- Forms the pivot at one end of the small link that draws a drone's release pin. The joint must turn freely although its screw is fully tightened.
- The link is stainless sheet, 1.9 mm thick, with a 4.7 mm hole.
- An M3 × 6 button screw, head 5.7 mm across, passes through into a tapped flat face on the moving part behind.
- Worst load: 123 N along the link, if the servo stalls at 1 N·m with the release shut, where the link's line passes 8.1 mm from the servo's shaft.
- Swings through part of a turn at each release, in salt spray, perhaps after weeks without moving.
- 100 a year.

If the screw clamps the link, the release jams; if it is left loose, it shakes out. So the screw clamps a sleeve, and the link turns on that. The sleeve is 2.1 mm long, 0.2 mm more than the link's thickness, and this difference is the link's side play.

I turn it from phosphor bronze and part it to length. Bronze runs against the stainless link without seizing and stands salt water, where a steel sleeve could rust fast between calls.

The bore is 3.1 mm for the screw and the outside 4.4 mm, which leaves a wall of 0.65 mm and 0.3 mm of freedom in the link's hole. At servo stall the bearing pressure is 123 / (4.4 × 1.9) = 15 MPa. The screw's head overlaps the hole by 0.5 mm all round, so no washer is needed, and 3.9 mm of thread remains beyond the sleeve.

The part in CadQuery (millimetres):

```python
"""Link bush. Clamped by its screw, it leaves the link free to swing."""

import cadquery as cq

LINK_T = 1.9
LINK_BUSH_D = 4.4

LINK_PLAY = 0.2
BUSH_L = LINK_T + LINK_PLAY

result = (
    cq.Workplane("XY")
    .circle(LINK_BUSH_D / 2)
    .circle(1.55)
    .extrude(BUSH_L)
    .faces("<Z")
    .edges("%CIRCLE")
    .edges(cq.selectors.RadiusNthSelector(-1))
    .chamfer(0.1)
)
```
